In a drone motor that hangs downward, this part joins magnet ring, shaft and propeller. Heights run down from the motor's mounting face. The magnet ring is 66 mm outside and 63.6 inside, and its lower edge is at 29; the magnets on its inner wall reach down to 25.5. The shaft is 7.03 across, with a shoulder at 27. The propeller hub lies against the part at 33, held by two M3 screws 16 apart; on the line square to them, two 8 mm posts rise 3 mm from it at radius 21. Fixed coils reach down to 27.5, between radii 19 and 29. The part turns at up to 4,500 rpm with 1.2 N m and 42 N of lift. Air must reach the coils and water must run out. 80,000 a year.

Lift, torque and balance all meet here, so the casting needs true seats. I die-cast it in A380, then cut spigot and shaft bore in one chucking so that they run true to each other.

A 63.56 mm spigot, 3 high, centres the magnet ring, which is glued against the shoulder at 29. The hub is 6 mm long: enough for a press fit on the shaft and twelve turns of M3. Its upper face bears on the shaft's shoulder.

The floor is 2.4 mm thick and stays 3.1 clear of the coils. Six openings between radii 14.5 and 27 cool the coils and drain the motor, and two of them take the propeller's posts. Between them stand six spokes, 6 wide. At 1.2 N m each carries 1,200/27/6 = 7.4 N; over 12.5 mm that bends it with 6.4 MPa.

The model, in FreeCAD:

```python
"""Motor bell."""

import math

import FreeCAD as App
import Part
from FreeCAD import Vector

MOTOR_D = 66
MOTOR_H = 33
STATOR_D = 60
MAGNET_T = 1.5
AIR_GAP = 0.3
YOKE_Z = -29
YOKE_BORE = STATOR_D + 2 * (AIR_GAP + MAGNET_T)
SHAFT_SEAT = 7
BELL_HUB_Z = -27
HUB_SCREWS = [(0, 8), (0, -8)]


def turned(profile):
    """The profile (radius, height) revolved about z."""
    points = [Vector(r, 0, z) for r, z in profile]
    face = Part.Face(Part.makePolygon(points + points[:1]))
    return face.revolve(Vector(0, 0, 0), Vector(0, 0, 1), 360)


def vent_outline(z, inset=0):
    """The vent on +x, between two 6 mm spokes, with rounded corners."""
    fillet = 2
    r_out, r_in = 27 - fillet, 14.5 + fillet
    side = 6 / 2 + fillet
    rad = fillet - inset

    # along the spoke at 30 degrees, and from it towards the vent
    along = Vector(math.cos(math.radians(30)), math.sin(math.radians(30)), 0)
    across = Vector(along.y, -along.x, 0)

    # corner centres
    c_out = along * math.sqrt(r_out**2 - side**2) + across * side
    c_in = along * math.sqrt(r_in**2 - side**2) + across * side
    dir_out = c_out * (1 / r_out)
    dir_in = c_in * (-1 / r_in)

    def corner(centre, direction):
        d = direction.normalize()
        return centre + d * rad + Vector(0, 0, z)

    def low(p):
        return Vector(p.x, -p.y, p.z)

    a = corner(c_out, Vector(dir_out))
    ab = corner(c_out, dir_out - across)
    b = corner(c_out, across * -1)
    c = corner(c_in, across * -1)
    cd = corner(c_in, dir_in - across)
    d = corner(c_in, Vector(dir_in))

    curves = [
        Part.Arc(low(a), Vector(r_out + rad, 0, z), a),
        Part.Arc(a, ab, b),
        Part.LineSegment(b, c),
        Part.Arc(c, cd, d),
        Part.Arc(d, Vector(r_in - rad, 0, z), low(d)),
        Part.Arc(low(d), low(cd), low(c)),
        Part.LineSegment(low(c), low(b)),
        Part.Arc(low(b), low(ab), low(a)),
    ]
    return Part.Wire([curve.toShape() for curve in curves])


def bell_casting():
    r, spigot = MOTOR_D / 2, YOKE_BORE / 2 - 0.02
    body = turned([(0, -MOTOR_H), (r - 3, -MOTOR_H), (r - 0.04, YOKE_Z - 1.5), (r, YOKE_Z), (spigot, YOKE_Z), (spigot, YOKE_Z + 2.7),
                   (spigot - 0.3, YOKE_Z + 3), (spigot - 1.5, YOKE_Z + 3), (spigot - 1.8, YOKE_Z - 0.5), (spigot - 3, 2.4 - MOTOR_H),
                   (12.5, 2.4 - MOTOR_H), (11.8, BELL_HUB_Z), (0, BELL_HUB_Z)])
    # the vents narrow upwards by a draft of 5 degrees
    inset = 2.4 * math.tan(math.radians(5))
    vent = Part.makeLoft([vent_outline(-MOTOR_H), vent_outline(2.4 - MOTOR_H, inset)], True, True)
    vents = [vent.rotated(Vector(0, 0, 0), Vector(0, 0, 1), 60 * i) for i in range(6)]
    return body.cut(vents)


hub_h = BELL_HUB_Z + MOTOR_H
holes = [Part.makeCylinder(SHAFT_SEAT / 2, hub_h, Vector(0, 0, -MOTOR_H))]
holes += [Part.makeCylinder(3 / 2, hub_h, Vector(x, y, -MOTOR_H)) for x, y in HUB_SCREWS]

result = bell_casting().cut(holes)
Part.show(result)
```
